Four motor leads, 3 mm thick, pass from a cast bracket up into a connector box. This part keeps coolant out of that joint and the leads off the windows' metal edges.

Datum: the centre of the recess in the box's underside; x along the motor, y across, in mm. The recess is 27.5 × 42 with 3.5 corner radii, and 0.8 deep. Round it, metal sits on metal. The box's window is 20.5 × 34, on the datum. The bracket's is 19 × 34, with its centre at x 0.75.

Three leads come from below at y −7, 0 and 7, and the earth lead at y −11. They rise to solder cups 19 above the joint, at x −14.3 and −3.3, y ±5.5. Oil and coolant reach the outer edge. 10,000 a year.

A flat piece of 1 mm NBR in a 0.8 mm recess is squeezed by 20%, and the metal seat round it sets that squeeze whatever the screws do. Ordinary 1 mm sheet can be 0.2 mm thin, which would leave no squeeze at all. Order it to ±0.1 mm and mill the recess to ±0.05 mm: the squeeze then stays between 6 and 32%. NBR withstands oil and coolant. It is cut from sheet on a steel-rule die, the cheapest tool for a flat outline.

The outline is 27.3 × 41.8 mm, 0.1 mm smaller than the recess on each side so that it drops in. That leaves a sealing band of at least 3.4 mm round both windows.

The usual frame shape would leave the leads free to rub on the castings. This one spans the window and has a 3.5 mm hole for each lead, more than 3 mm from the metal edges. The holes are staggered along the motor, with 4 mm or more of rubber between them.

CAD program (CadQuery, mm):

```python
"""Box gasket. The brief's datum, the centre of the recess, is at x = GASKET_AT; z = 0 lies on the bracket."""

import cadquery as cq

GASKET_AT = 8.75
GASKET_SIZE = (27.5, 42)
GASKET_R = 3.5
GASKET_PLAY = 0.2
GASKET_T = 1
GROMMET_HOLES, GROMMET_D = [(12, -6.5), (7, 1), (12, 7), (6, -11)], 3.5  # U, V, W and earth

result = (
    cq.Workplane("XY")
    .center(GASKET_AT, 0)
    .rect(*(size - GASKET_PLAY for size in GASKET_SIZE))
    .extrude(GASKET_T)
    .edges("|Z")
    .fillet(GASKET_R)
    .cut(
        cq.Workplane("XY")
        .pushPoints(GROMMET_HOLES)
        .circle(GROMMET_D / 2)
        .extrude(GASKET_T)
    )
)
```
